- Holds a spray head under an arm and lets its height be set by hand.
- Datum: the arm plate's underside z = 0, nozzle axis x = 0, y = 0; y backward.
- Plate: two M5 screws from above at (−1, 47) and (26, 47), reaching 5.5 mm below it.
- Spray head: sits on a flat slide 22 wide, whose rear face lies at y = 24. Two M6 studs point backward from it at x = 0, at z = −34.5 and −58.5 in the top position. Below them, the heads of two M4 screws, 7.6 across, stand 2.2 mm out of the same face at x = 0, at z = −123.5 and −133.5.
- Travel: 50 mm down from there. A wing nut of 38 mm span clamps the upper stud.
- A 100 N knock from the front acts at z = −138.5, or −188.5 with the head at its lowest.
- Wet with paint and washed daily.
- Quantity: 1,500 a year.

The knock is worst with the head at its lowest. At the slot's upper end it gives 100 x 154 mm = 15.4 N m. A 30 mm wide leg less a 6.6 mm slot, 5 mm thick, then sees about 160 MPa, which S355 bears with a factor of two.

One laser-cut angle with one bend is enough:

- **Slot:** a single one, 74 mm between its end centres: 24 mm of stud spacing plus 50 mm of travel. Both studs run in it, so the head can't turn and one wing nut clamps it.
- **Top leg:** 30 mm wide like the upright, with a tab to one side that reaches the second screw.
- **Threads:** M5 is tapped straight into the 5 mm sheet, so no nuts are needed below, where paint would clog them.
- **Finish:** powder coat, against paint and washing.

The part in CadQuery (millimetres):

```python
"""Nozzle bracket, drawn in the robot's frame: the brief's datum lies at x = 316, y = 0, z = 238.5."""

import cadquery as cq

CLEAR = {3: 3.4, 4: 4.5, 5: 5.5, 6: 6.6, 8: 9}  # clearance holes
ARM_TOP = 245
COVER_T = 2.5
PLATE_T = 4
BRACKET_T = 5
BRACKET_R = 7.5
PLATE_Z = ARM_TOP - COVER_T - PLATE_T
HEAD_X = 316
NOZZLE_SCREWS = [(315, 47), (342, 47)]
NOZZLE_Z = (30, 80)
SLIDE_Y = 19
SLIDE_STUDS = (180, 204)
NOZZLE_BRACKET_W = 30

NOZZLE_TRAVEL = NOZZLE_Z[1] - NOZZLE_Z[0]

t = BRACKET_T
y = SLIDE_Y + 1.5 * t
bottom, back = SLIDE_STUDS[0] - NOZZLE_TRAVEL - 10, NOZZLE_SCREWS[0][1] + 9
slot_bottom, slot_top = SLIDE_STUDS[0] - NOZZLE_TRAVEL, SLIDE_STUDS[1]

# The bent sheet
bracket = (
    cq.Workplane("YZ", origin=(HEAD_X, 0, 0))
    .moveTo(y - t / 2, bottom)
    .lineTo(y - t / 2, PLATE_Z - t - BRACKET_R)
    .tangentArcPoint((BRACKET_R + t, BRACKET_R + t))
    .lineTo(back, PLATE_Z)
    .lineTo(back, PLATE_Z - t)
    .lineTo(y + t / 2 + BRACKET_R, PLATE_Z - t)
    .tangentArcPoint((-BRACKET_R, -BRACKET_R))
    .lineTo(y + t / 2, bottom)
    .close()
    .extrude(NOZZLE_BRACKET_W / 2, both=True)
)

# The ear for the second nozzle screw
ear = cq.Workplane("XY", origin=(HEAD_X, back - 18, PLATE_Z - t)).box(
    NOZZLE_SCREWS[1][0] + 9 - HEAD_X, 18, t, centered=False
)

bracket = (
    bracket.union(ear)
    .copyWorkplane(cq.Workplane("XY", origin=(0, 0, PLATE_Z)))
    .pushPoints(NOZZLE_SCREWS)
    .hole(5, t)  # M5
    .copyWorkplane(cq.Workplane("XZ", origin=(HEAD_X, 0, (slot_bottom + slot_top) / 2)))
    .slot2D(slot_top - slot_bottom + CLEAR[6], CLEAR[6], 90)
    .cutThruAll()
)

result = bracket
```
